A solar panel on a toy-sized rover is tilted by hand to face the sun. This piece carries it. Sizes are from the tilt axis and the rover's middle.

- Support struts stand on both sides, with inner faces at ±31 mm. Each side is 4 mm thick and has a round hole of 4.27 mm on the axis.
- The panel is 60 mm wide and 27 deep, centred 6 mm behind the axis. Two foam tapes, 22 mm deep, 18 wide and 1 thick, hold it at ±18.
- Two leads, 0.9 mm across, leave solder pads under the panel, 1 mm behind the axis and 3 mm right of the middle. They run off to the rear, already soldered at both ends.
- Neither tilting nor a tug may reach the solder.
- The panel's weight turns the joint with about 0.5 N mm, and the tilt must stay where it is set.
- Yearly need: 20,000.

The leads are the awkward part: soldered at both ends, they can't be threaded through a hole. A notch 3.2 mm wide therefore runs in from the rear edge to below the pads. A slit 0.75 mm wide and 12 long crosses its end. The builder lays the leads in the notch and draws one to each side, where the slit pinches them and takes any pull.

The tray is a 2 mm plywood plate, 61.4 x 27.5 mm, laser-cut so that the slit stays narrow. It supports both tapes fully and clears the struts by 0.3 mm a side.

For the pivots I use the plate itself. A tab at each end, 4 mm wide and 4 long, reaches 3.7 mm into the struts. It measures 4.47 mm across its corners, 0.2 more than the hole, so they rub and hold the light panel. How long that grip lasts is to be tested.

CAD program (FreeCAD, mm):

```python
"""Panel tray."""

import FreeCAD as App
import Part
from FreeCAD import Vector


def at(x, y, turn=0):
    """A place and a direction in a flat view."""
    return App.Placement(Vector(x, y, SHEET), App.Rotation(Vector(0, 0, 1), turn))


PLY = 2.0  # measured for each batch of sheet; the tabs' length follows it
GAP = 0.3  # between the tray and the struts, on each side
LEAD = 0.3  # chamfer on the tip of a tenon
SHEET = -PLY / 2  # every plate lies evenly about its own middle plane
UP = 0
DOWN = 180
SIDES = (-1, 1)  # right, left
LEAD_D, LEAD_SLOT_W = 0.9, 1.6
JAM_W = LEAD_D - 0.15
JAM_L = 12
STERN_LEADS = (-3, 2)
STRUT_Y = 31  # inner face of the inner strut
TRAY_X, TRAY_TAB, TRAY_LEADS = (-18, 9.5), 4, (-1, STERN_LEADS[0])


def left_and_right(half):
    """An outline that is symmetric about the y axis."""
    return half + [(-x, y) for x, y in reversed(half) if x]


def panel(x0, x1, y0, y1):
    return Part.makeBox(x1 - x0, y1 - y0, PLY, Vector(x0, y0, SHEET))


def tenon(x, y, way, width, length=PLY):
    """A tenon with a chamfered tip, standing on the edge at x, y."""
    points = left_and_right([(width / 2, -LEAD), (width / 2, length - LEAD), (width / 2 - LEAD, length)])
    wire = Part.makePolygon([Vector(px, py, 0) for px, py in points + points[:1]])
    solid = Part.Face(wire).extrude(Vector(0, 0, PLY))
    return solid.transformed(at(x, y, way).toMatrix())


def slot(place, spacing, width):
    """A round-ended slot, centred on its place; spacing is between the centres of its ends."""
    c, r = spacing / 2, width / 2
    wire = Part.Wire([
        Part.LineSegment(Vector(-c, -r, 0), Vector(c, -r, 0)).toShape(),
        Part.Arc(Vector(c, -r, 0), Vector(c + r, 0, 0), Vector(c, r, 0)).toShape(),
        Part.LineSegment(Vector(c, r, 0), Vector(-c, r, 0)).toShape(),
        Part.Arc(Vector(-c, r, 0), Vector(-c - r, 0, 0), Vector(-c, -r, 0)).toShape(),
    ])
    solid = Part.Face(wire).extrude(Vector(0, 0, PLY))
    return solid.transformed(place.toMatrix())


piece = panel(*TRAY_X, GAP - STRUT_Y, STRUT_Y - GAP)
for side, way in zip(SIDES, (DOWN, UP)):
    piece = piece.fuse(tenon(0, side * (STRUT_Y - GAP), way, TRAY_TAB, 2 * PLY))
piece = piece.removeSplitter()

# the leads come in from the rear edge, and are drawn sideways into the slit
piece = piece.cut(slot(at(TRAY_X[0], TRAY_LEADS[1]), 2 * (TRAY_LEADS[0] - TRAY_X[0]), 2 * LEAD_SLOT_W))
piece = piece.cut(slot(at(*TRAY_LEADS, 90), JAM_L - JAM_W, JAM_W))

result = piece.removeSplitter()
Part.show(result)
```
